Two equal gears, 30 mm in pitch diameter, open and close a robot's fruit gripper. One sits on a servo's horn; the other idles on a bush held by an M3 screw. Your plate must hold the idler at the right distance from the servo's shaft. We make five robots a year, with one plate in each.

Datum is the underside of the servo's ears, on the shaft axis. A spacer under the plate ends at z = 10.5. The servo has a round collar, 13 mm in diameter, that reaches z = 11.6. The 20 mm horn turns above z = 13.6. Four 2.9 mm screws clamp plate, spacer and ears, on 49.5 x 10 mm, centred 10.1 mm from the shaft along the case. The idler stands on the case's long centreline, on that same side.

If the servo stalls at 2 N m, the teeth push with 133 N. The air is humid.

Gear distance should not depend on screw clearance. The plate therefore has a 13.1 mm reamed hole that sits on the servo's own collar. The idler's M3 thread is made in the same jig, 30.2 mm away. The extra 0.2 mm over the pitch diameters allows for play in horn and bush.

Height is tight: there are 3.1 mm between spacer and horn. A 2.5 mm plate leaves 0.6 mm under the horn and gives the M3 screw five turns of thread. Aluminium 5052 holds that thread better than plastic would under the 133 N tooth force.

The four clamping holes are 3.4 mm, loose enough to let the collar do the locating. The outline is a plain rectangle, 59.5 x 29 mm with 4 mm corners, laser-cut and tumbled.

The model, in build123d:

```python
"""Jaw plate; z = 0 is its underside, 10.5 mm above the underside of the servo's ears."""

from types import SimpleNamespace
from build123d import *

M3, M4, M5, M6, M8 = 3, 4, 5, 6, 8
CLEAR = {M3: 3.4, M4: 4.5, M5: 5.5, M6: 6.6, M8: 9}
STANDARD = SimpleNamespace(length=40.4, width=20, ears=54.5, ear_t=2.5, pitch=49.5, across=10, hole=3.2, up=10, down=26.7, nose=10.1, collar=13, spline=5.9, horn=20, horn_t=3, top=16.6, pcd=14, head=(5.5, 2))
HAND_PLATE_T = 2.5
COLLAR_HOLE = STANDARD.collar + 0.1
GEAR_M = 1
GEAR_TEETH = 30
GEAR_Y = GEAR_M * GEAR_TEETH / 2 + 0.1  # the centres stand 0.2 wide, for the play of horn and bush


def grid_of(dx, dy, at=(0, 0)):
    return [(at[0] + x * dx / 2, at[1] + y * dy / 2) for x in (-1, 1) for y in (-1, 1)]


def holes(d, points):
    """Round holes in the open sketch."""
    with Locations(*points):
        Circle(d / 2, mode=Mode.SUBTRACT)


def servo_middle(servo):
    return servo.nose - servo.length / 2


def ear_holes(servo):
    return grid_of(servo.pitch, servo.across, (servo_middle(servo), 0))


def hand_plate_outline():
    """Laid like its servo in the open sketch: the idler stands at -x."""
    with Locations((servo_middle(STANDARD), 0)):
        RectangleRounded(STANDARD.ears + 5, STANDARD.width + 9, 4)


def hand_plate_holes():
    """The plate sits on the collar of its servo, which so sets the gears' centre distance."""
    holes(COLLAR_HOLE, [(0, 0)])
    holes(CLEAR[M3], ear_holes(STANDARD))
    holes(M3, [(-2 * GEAR_Y, 0)])


with BuildPart() as plate:
    with BuildSketch():
        hand_plate_outline()
        hand_plate_holes()
    extrude(amount=HAND_PLATE_T)

result = plate.part
```
